- Keeps three AWG18 silicone motor leads from chafing where they pass through the side of a drone's aluminium arm.
- The arm is a 10 mm square tube with a 1 mm wall. The opening is a slot 14 mm long and 6.5 mm high with round ends, centred on the side face, its length along the arm.
- Inside, the tube is 8 mm high. Outside, nothing may stand above or below the 10 mm side face, because plates lie against the tube's top and bottom.
- The leads cross the slot at a slant and bear on its two ends. They shake with the motor, at up to 133 Hz.
- It goes in by hand from outside, before the leads, and must stay in by itself.
- 4,800 a year.

It has to snap in and stay soft against silicone insulation, so I mould it in TPE. At 4,800 a year a small mould pays.

The section is a groove 1 mm wide for the tube's wall, between two lips 0.8 mm thick. Both lips are 18 mm long and overlap the slot by 2 mm at each end, where the leads bear. In height they follow the room: 9.6 mm outside, within the 10 mm face, and 7.8 mm inside the 8 mm bore. The inner lip therefore overlaps by only 0.65 mm above and below, which helps it fold through the slot.

A 0.8 mm lining leaves an opening of 12.4 x 4.9 mm for the three leads. The mould parts along the length so that both lips draw, and a slide forms the opening.

CAD program (build123d, mm):

```python
"""Grommet. Moulded to suit the tube, whose wall lies between y = 0 and TUBE_WALL; the lips are longest at the ends, where the leads bear."""

from build123d import *

TUBE_WALL = 1
GROMMET_L, GROMMET_W, GROMMET_WALL = 14, 6.5, 0.8  # slots for the phase leads, in the side wall where bending is least
GROMMET_LIP_L, GROMMET_LIP_WS = 18, (9.6, 7.8)  # outside and inside the tube

outside, inside = GROMMET_LIP_WS
with BuildPart() as part:
    for y, height, length, width in ((-GROMMET_WALL, GROMMET_WALL, GROMMET_LIP_L, outside), (0, TUBE_WALL, GROMMET_L, GROMMET_W),
                                     (TUBE_WALL, GROMMET_WALL, GROMMET_LIP_L, inside)):
        with BuildSketch(Plane.XZ.offset(-y)):
            SlotOverall(length, width)
            SlotOverall(GROMMET_L - 2 * GROMMET_WALL, GROMMET_W - 2 * GROMMET_WALL, mode=Mode.SUBTRACT)
        extrude(amount=-height)

result = part.part
```
